A flooded pool robot would float without added weight, and its drive motor makes it list to one side. Two of these weights, stacked inside the sealed motor box, cure both.

Datum: midway between two plastic bosses that carry the stack; x across the box, y along it.
- Bosses: x ±20 mm, 9 mm across, for 4.2 mm screws that pass through both weights.
- Mass: 0.45 to 0.5 kg each, centred on the datum within 2 mm.
- Free room for the stack: x ±36 mm, y −50 to +32.5 mm, and 33 mm of height above the bosses.
- The top must be flat, as a drying pouch is stuck to it.
- The air is closed in, but damp may be trapped at assembly.
- The robot gets knocked and dropped, so nothing may rattle.
- 60,000 a year, at the lowest cost per kilogram.

Cost per kilogram settles it: mild steel flat bar. Cast iron would need a pattern and cleaning, and lead has no place in a household product.

A 60 × 16 mm bar, sawn to 64 mm, gives 61 cm³ after drilling, or 0.48 kg. Two stacked are 32 mm high and fit under the 33 mm limit. At 64 mm long, centred, the block ends 0.5 mm short of the room's near end.

The only other work is two through holes, 4.5 mm across at x ±20, so the screws clamp both blocks to the bosses and nothing rattles. The faces stay as rolled, which is flat enough for the pouch.

Bare steel would rust in trapped damp and shed flakes near the motors, so the blocks are tumbled to take off the burrs and then zinc plated.

The part in CadQuery (millimetres):

```python
"""Ballast. Without the two blocks the flooded robot would float; with them it weighs 0.7 kg under water. Both lie opposite the drive motor, and trim it level."""

import cadquery as cq

BIG, MID, SMALL = 4.2, 3.5, 2.9  # thread-forming screws
CLEAR = {BIG: 4.6, MID: 3.9, SMALL: 3.3, 4: 4.5}
BALLAST = (60, 64, 16)
BALLAST_SCREWS = (-20, 20)

result = (
    cq.Workplane("XY")
    .box(*BALLAST, centered=(True, True, False))
    .faces(">Z")
    .workplane(origin=(0, 0, 0))
    .pushPoints([(x, 0) for x in BALLAST_SCREWS])
    .hole(CLEAR[4])
)
```
